A log fire needs flame in front of two logs, lit by one pilot and fed by one upward gas jet: 7.5 kW of natural gas. Design the burner, 3,000 a year.

Datum: jet axis at the deck.

- The jet's tip is at z 25. Its hexagon, 21.9 mm across corners, spans z 11 to 17. Below it a nut, 24 mm across flats, ends at z 8; the burner stands on this.
- The logs' centre lines run along x at y -49 and y 58. They are about 70 and 82 mm wide, with undersides at z 85.5, and reach from x -386 to 14 and from x -423 to 37.
- Two flat supports at x -68 and x -328 cross below, tops at z 85.5, with legs down at y -115 and y 71.
- The pilot flame is at x -198, y 26, z 111 and points forward.
- Two upright tabs, screwed to the deck, hold the burner. They are of 2 mm stainless, 32 mm wide and reach z 103. Their front faces are at y 12.5, about x -288, and at y -87.5, about x -108.

The burner reaches about 400 °C. It has to draw its own primary air near the jet.

One jet and one pilot for two lines of flame mean one continuous row of ports. I bend a single stainless 304 tube, 25 x 1.2 mm, into a hairpin: up from the jet, along y 0 between the logs, round, and back along y -100 in front of them. Every bend has a 50 mm radius, two diameters, so one bending tool does them all.

The runs lie at z 98, which rests the tube on the supports. Along the top are 84 ports of 2.5 mm at 10 mm pitch, 412 mm² in all. The row goes round the bend, so flame travels from the pilot to the front run.

The foot stands on the nut. Its 22.6 mm bore slips over the jet's hexagon with 0.3 mm play on each side, which centres it. Two 10 mm holes at z 26, beside the jet's tip, let in primary air. The far end is pressed flat over 15 mm, which saves a cap. The tabs are welded to the backs of the two runs, and keep the burner from lifting or turning about the jet.

The model, in CadQuery:

```python
"""Burner, drawn where it stands in the fireplace. The brief's datum is JET, at x 198, y 222, z 208.4."""

from math import pi
import cadquery as cq

BOX_T = 1.2
HEIGHT = 880
MID = HEIGHT / 2
BOX_UP = 236
FLOOR_Z = MID - BOX_UP + BOX_T
GASKET_T = 2
UNDER = FLOOR_Z + GASKET_T
DECK = UNDER + BOX_T
TUBE_D, TUBE_WALL, TUBE_R, BURNER_H = 25, 1.2, 50, 98
FRONT_RUN, HAIRPIN_X, BURNER_END, FLAT_L = 122, -185, 250, 15
REAR_RUN = FRONT_RUN + 2 * TUBE_R
JET = cq.Vector(198, REAR_RUN, DECK)
PORT_D, PORT_PITCH, AIR_HOLE_D, AIR_HOLE_Z = 2.5, 10, 10, 26  # the air holes are fixed, for natural gas
LOCK_NUT_H = 8


def hairpin(start_x, end_x):
    return (
        cq.Workplane("XY", origin=(0, 0, DECK + BURNER_H))
        .moveTo(start_x, REAR_RUN)
        .lineTo(HAIRPIN_X, REAR_RUN)
        .threePointArc((HAIRPIN_X - TUBE_R, FRONT_RUN + TUBE_R), (HAIRPIN_X, FRONT_RUN))
        .lineTo(end_x, FRONT_RUN)
        .wire()
        .val()
    )


def burner_ports():
    """Each port's place, spaced along the tube from the first bend."""
    row = hairpin(JET.x - TUBE_R, BURNER_END - 60)
    length = row.Length()
    places = [row.positionAt(run / length) for run in range(3 * PORT_PITCH, int(length), PORT_PITCH)]
    return [(p.x, p.y) for p in places]


def pressed_end(inset, end_h):
    return (
        cq.Workplane("YZ", origin=(neck, FRONT_RUN, z))
        .slot2D(TUBE_D + 0.01 - 2 * inset, TUBE_D - 2 * inset)
        .workplane(offset=BURNER_END - FLAT_L - neck)
        .slot2D(wide - 2 * inset, end_h)
        .loft(ruled=True)
    )


z, neck = DECK + BURNER_H, BURNER_END - FLAT_L - 1.2 * TUBE_D
wide = pi * (TUBE_D - TUBE_WALL) / 2 + TUBE_WALL

foot = JET + cq.Vector(0, 0, LOCK_NUT_H)
bend = JET + cq.Vector(0, 0, BURNER_H - TUBE_R)
riser = cq.Edge.makeLine(foot, bend)
knee = cq.Edge.makeTangentArc(bend, cq.Vector(0, 0, 1), cq.Vector(JET.x - TUBE_R, REAR_RUN, z))
path = cq.Wire.assembleEdges([riser, knee, *hairpin(JET.x - TUBE_R, neck).Edges()])

tube = (
    cq.Workplane("XY", origin=foot.toTuple())
    .circle(TUBE_D / 2)
    .circle(TUBE_D / 2 - TUBE_WALL)
    .sweep(path)
)

# the end is pressed shut
flat = (
    cq.Workplane("YZ", origin=(BURNER_END, FRONT_RUN, z))
    .slot2D(wide, 2 * TUBE_WALL)
    .extrude(-FLAT_L)
)
body = tube.union(pressed_end(0, 2 * TUBE_WALL)).cut(pressed_end(TUBE_WALL, 0.02)).union(flat)

ports = (
    cq.Workplane("XY", origin=(0, 0, z + TUBE_D / 2))
    .pushPoints(burner_ports())
    .circle(PORT_D / 2)
    .extrude(4, both=True)
)
air_holes = (
    cq.Workplane("XZ", origin=(JET.x, JET.y, JET.z + AIR_HOLE_Z))
    .circle(AIR_HOLE_D / 2)
    .extrude(TUBE_D, both=True)
)

result = body.cut(ports).cut(air_holes)
```
